- Floor and bearing of a turret that turns under water; the pump draws through its middle.
- Datum: turret axis; z = 0 on top of a fixed PTFE washer, 10.5 x 20 mm.
- Below the washer is a fixed neck of 23 mm, 23.2 mm at its foot at z = -6. An 8 mm pump shaft passes through.
- The impeller's lower ring, bore 36 mm, spins at z = 10.
- The cap's rim stands on z = 9: radius 61.5 mm, with an outlet to x = 65.5, y = ±28.
- A ring's posts meet the underside at z = 6.9. Screws of 2.9 mm pass at radius 52.5 mm, at 40, 118, 180, 242 and 320°.
- A fixed collar, radius 58.5 to 67 mm, has its top at z = 6.3.
- Load: 10 N down from suction. About 100 l/min passes up through the middle, with sand in it.
- Yearly need: 30,000.

The piece must close the turret below, yet let 100 l/min or so up through its centre and still reach the neck. So I split it into a plate, an eye and a hub. The plate is 2.1 mm thick and clears the fixed collar by 0.6 mm. The eye is 38 mm across, with a lip whose lower edge is rounded to lead the water in. Three spokes, 3 mm thick, cross it to the hub.

The hub rests on the washer, where 10 N × 0.1 × 7.6 mm makes 8 N mm of friction. It has 0.2 mm of play round the neck. Polycarbonate, injection moulded, takes all this in one piece; the mould parts under the plate, and the cavity reaches through the eye to shape the hub's top.

CAD program (build123d, mm):

```python
"""Turret base. Its z counts from the pool's floor: the brief's z = 0, the washer's top, is z = 172 here."""

from math import atan2, cos, radians, sin, tan
from build123d import *

DRAFT = 1
RIB_DRAFT = 0.6
CLEAR = {2.9: 3.2, 3: 3.4, 3.5: 4}  # holes that screws pass through
BASE_Z = 178.9
CAP_Z = 181
CAP_TOP = 205.5
EYE_R = 19
CAP_OUTSIDE = [(0, CAP_Z), (61.5, CAP_Z), (61.5, CAP_Z + 1), (57.5, CAP_TOP, 13), (0, CAP_TOP)]  # the cap's half section; only its rim's radius is used here
OUTLET_X = 65.5
OUTLET_Y = 28
POST_R, POST_ANGLES = 52.5, (40, 118, 180, 242, 320)
NECK_Z = 171
NECK_R = 11.5
DOME_Z = 166
THRUST, THRUST_Z = (10.5, 20, 2), NECK_Z - 1  # the PTFE washer that carries the turret against the suction, and covers the seals
TURRET_HUB = (NECK_R + 2.4, THRUST_Z + THRUST[2])  # radius, bearing face
CUT = Mode.SUBTRACT


def polar(radius, angle):
    return radius * cos(radians(angle)), radius * sin(radians(angle))


def rect(x0, x1, y0, y1, radius=0):
    return [(x0, y0, radius), (x1, y0, radius), (x1, y1, radius), (x0, y1, radius)]


def sketch(corners, z=0, inset=0, on_axis=False):
    """A face through corners at height z, drawn in by inset."""
    points = [Vector(c[0], c[1], z) for c in corners]
    sense = 1 if sum(p.cross(q).Z for p, q in zip(points, points[1:] + points[:1])) > 0 else -1
    ends = []
    for k, point in enumerate(points):
        a, b = (point - points[k - 1]).normalized(), (points[(k + 1) % len(points)] - point).normalized()
        turn = atan2(a.cross(b).Z, a.dot(b))
        corner = point + Vector(-a.Y - b.Y, a.X + b.X) * (sense * inset / (1 + a.dot(b)))
        if on_axis and point.X == 0:
            corner = Vector(0, corner.Y, z)
        if len(corners[k]) > 2 and corners[k][2]:
            radius = max(corners[k][2] - inset * (1 if turn * sense > 0 else -1), 0.3)
            reach, rise = radius * tan(abs(turn) / 2), radius * (1 / cos(turn / 2) - 1)
            ends.append((corner - a * reach, corner + (b - a).normalized() * rise, corner + b * reach))
        else:
            ends.append((corner,))
    edges = []
    for here, after in zip(ends, ends[1:] + ends[:1]):
        if len(here) == 3:
            edges.append(Edge.make_three_point_arc(*here))
        edges.append(Edge.make_line(here[-1], after[0]))
    return Face(Wire(edges))


def section(corners, inset=0):
    """A half section (radius, z) to revolve about Z."""
    return Plane.XZ * sketch(corners, inset=inset, on_axis=True)


def walls(corners, z0, z1, draft=DRAFT, inset=0):
    """The two sketches of a drafted wall: as given at z0, narrower at z1."""
    return [sketch(corners, z0, inset), sketch(corners, z1, inset + abs(z1 - z0) * tan(radians(draft)))]


def prism(corners, z0, z1, draft=DRAFT, inset=0):
    return Solid.make_loft([face.outer_wire() for face in walls(corners, z0, z1, draft, inset)], ruled=True)


SIDE = Rot(90, 0, 0)  # (x, z, height) of a side view, with its height toward -Y
OUTLET = rect(20, OUTLET_X, -OUTLET_Y, OUTLET_Y, 3)

with BuildPart() as base:
    with BuildSketch(Plane.XY.offset(BASE_Z)):
        Circle(CAP_OUTSIDE[1][0] + 0.5)
        add(sketch(OUTLET))
        Circle(EYE_R + 1, mode=CUT)
        with Locations(*[polar(POST_R, angle) for angle in POST_ANGLES]):
            Circle(CLEAR[2.9] / 2, mode=CUT)
    extrude(amount=CAP_Z - BASE_Z)
    # bell mouth of the impeller's eye; three spokes carry the hub, which turns on the fixed neck
    revolve(section([(EYE_R, CAP_Z), (EYE_R + 0.1, BASE_Z - 2.2, 1.2), (EYE_R + 2.6, BASE_Z - 2.2), (EYE_R + 2.7, CAP_Z)]), Axis.Z)
    r, face = TURRET_HUB
    foot, bore = DOME_Z + 1, THRUST[0] / 2
    revolve(section([(bore, face), (NECK_R + 0.2, face), (NECK_R + 0.3, foot + 0.5), (NECK_R + 0.7, foot), (r - 0.1, foot), (r, face + 0.5), (r - 2, face + 2.2), (bore, face + 2.2)]), Axis.Z)
    spoke = [(r - 0.7, foot + 1), (r + 0.4, foot + 1), (r + 3, NECK_Z), (EYE_R + 2.2, BASE_Z - 2.4), (EYE_R + 2.2, CAP_Z - 1), (EYE_R - 2, CAP_Z - 1), (r - 0.1, face + 0.5), (r - 0.7, face + 0.5)]
    with PolarLocations(0, 3):
        add(SIDE * prism(spoke, -2, 2, 0) & prism(rect(5, 30, -1.5, 1.5), CAP_Z, DOME_Z, RIB_DRAFT))

result = base.part
```
